Design the arm that holds a folding quadcopter's front right motor 80 mm from its pivot, lies on the deck over a 0.2 mm washer, and swings 120° by hand. Seen on the face toward deck and motor, with angles from the line pivot to motor: the pivot is a 4 mm pin whose 8 mm head, 0.8 mm thick on a 0.2 mm washer, must lie flush in the far face; a fixed bush head, 6 mm across and standing 1 mm out of the deck, with a sprung 1.5 mm ball in it, sits 9.8 mm from the pivot at 137.5° clockwise in flight and 257.5° when stowed, and must stop the swing at both ends. The motor, 16 mm across, has three M1.4 screws on a 9.7 mm circle, the first at 14° anticlockwise, gives 1.5 N of thrust and sends three 0.9 mm wires to the pivot; 300 a year, outdoors.

Thrust bends the arm, and the stop and detent need a broad root. Phenolic laminate, 2.5 mm thick and routed from both sides, gives both in one flat piece.

The arm tapers from 9 to 6 mm. The wires lie in a groove 2.9 × 1 mm. At the wide end of the taper, 1.5 N × 62 mm on 7.1 mm³ gives 13 MPa.

The root is a fan of 12 mm radius that runs 36° past each detent. A rebate 6.2 mm wide and 1 mm deep takes the bush head, and its ends meet the head at both ends of the 120°. There the ball drops into 1.25 mm holes, drilled right through so that grit falls out. A well 8.3 mm across and 1 mm deep sinks the pin's head and washer.

At the tip, a lobe round the first screw reaches 9.35 mm from the motor's axis. That is 1.35 mm beyond the bell, so it takes a bump from that side before the bell does.

The part in CadQuery (millimetres):

```python
"""Front right arm."""

import math
import cadquery as cq

ARM_T = 2.5
SHIM_T = 0.2  # PTFE on both sides of an arm
FRONT_PIVOT, FRONT_ROTOR = (37, 54), (96, 0)
FOLD = 120  # stowed, the front motors lie beside the rear blades
ROOT_R, FAN_R, FAN_TOOTH = 6.9, 12, 36  # the fan runs on so many degrees beyond each detent
ROOT_W = 9
TIP_W = 6
PAD_R = 6.9
BUMPER_R = 4.5  # lobe that guards a front motor
PIVOT_D = 4
PIVOT_HEAD_D = 8
PIVOT_HEAD_T = 0.8
WELL_D, WELL_DEEP = PIVOT_HEAD_D + 0.3, PIVOT_HEAD_T + SHIM_T
DETENT_R = 9.8
DETENT_ANGLE = 180  # about the pivot, from outboard
DIMPLE_D = 1.25  # drilled right through, so that grit falls out
BUSH_HEAD_D = 6
REBATE_W, REBATE_DEEP = BUSH_HEAD_D + 0.2, 1  # in which that head runs
GROOVE_W, GROOVE_DEEP, GROOVE_START, GROOVE_END = 2.9, 1, 15, 6  # for the motor's leads
MOTOR_PCD = 9.7
MOTOR_M = 1.4
MOTOR_CLOCK = -14  # first screw from the arm's line


def posts(places, d, z0, z1):
    """Upright cylinders."""
    return cq.Workplane("XY", origin=(0, 0, z0)).pushPoints(places).circle(d / 2).extrude(z1 - z0)


def polar(r, degrees):
    return r * math.cos(math.radians(degrees)), r * math.sin(math.radians(degrees))


def arm_line():
    """Length from pivot to rotor, and sweep away from the middle of the aircraft."""
    pivot, rotor = FRONT_PIVOT, FRONT_ROTOR
    return math.dist(pivot, rotor), math.degrees(math.atan2(abs(rotor[1] - pivot[1]), rotor[0] - pivot[0]))


def detent_angles():
    start = DETENT_ANGLE - arm_line()[1]
    return start, start + FOLD


def arm_rebate():
    """Way of the detent bush's head, which meets its ends"""
    spare = math.degrees((REBATE_W - BUSH_HEAD_D) / 2 / DETENT_R)
    start, end = detent_angles()[0] + spare, detent_angles()[1] - spare
    middle = (start + end) / 2
    inner, outer = DETENT_R - REBATE_W / 2, DETENT_R + REBATE_W / 2
    return (
        cq.Workplane("XY")
        .moveTo(*polar(inner, start))
        .threePointArc(polar(inner, middle), polar(inner, end))
        .tangentArcPoint(polar(outer, end), relative=False)
        .threePointArc(polar(outer, middle), polar(outer, start))
        .tangentArcPoint(polar(inner, start), relative=False)
        .close()
        .extrude(-REBATE_DEEP)
    )


def motor_screws():
    return [(arm_line()[0] + x, y) for x, y in (polar(MOTOR_PCD / 2, MOTOR_CLOCK + a) for a in (0, 120, 240))]


def arm_plan():
    """Outline of an arm: pivot at the origin, motor along +x."""
    length = arm_line()[0]
    return (
        cq.Sketch()
        .arc((0, 0), FAN_R, detent_angles()[0] - FAN_TOOTH, FOLD + 2 * FAN_TOOTH)
        .segment((FAN_R + 6, -ROOT_W / 2))
        .segment((length, -TIP_W / 2))
        .segment((length, TIP_W / 2))
        .segment((FAN_R + 6, ROOT_W / 2))
        .segment(polar(ROOT_R + 1, 55))
        .close()
        .assemble()
        .vertices(cq.selectors.BoxSelector((-FAN_R - 1, -FAN_R - 1, -1), (FAN_R + 7, FAN_R + 1, 1)))
        .fillet(3)
        .reset()
    )


length = arm_line()[0]

part = (
    cq.Workplane("XY")
    .placeSketch(arm_plan())
    .extrude(-ARM_T)
    .union(posts([(length, 0)], 2 * PAD_R, -ARM_T, 0))
    .union(posts(motor_screws()[:1], 2 * BUMPER_R, -ARM_T, 0))
)
part = part.edges("|Z").filter(lambda e: length / 2 < e.Center().x < length + PAD_R).fillet(4)

part = (
    part.cut(posts([(0, 0), (length, 0)], PIVOT_D, -ARM_T, 0))
    .cut(posts([(0, 0)], WELL_D, -ARM_T, WELL_DEEP - ARM_T))
    .cut(posts(motor_screws(), MOTOR_M + 0.2, -ARM_T, 0))
    .cut(arm_rebate())
    .cut(posts([polar(DETENT_R, a) for a in detent_angles()], DIMPLE_D, -ARM_T, 0))
)

groove = (
    cq.Workplane("XY")
    .center((GROOVE_START + length - GROOVE_END) / 2, 0)
    .slot2D(length - GROOVE_END - GROOVE_START + GROOVE_W, GROOVE_W)
    .extrude(-GROOVE_DEEP)
)

result = part.cut(groove).mirror("XZ")
```
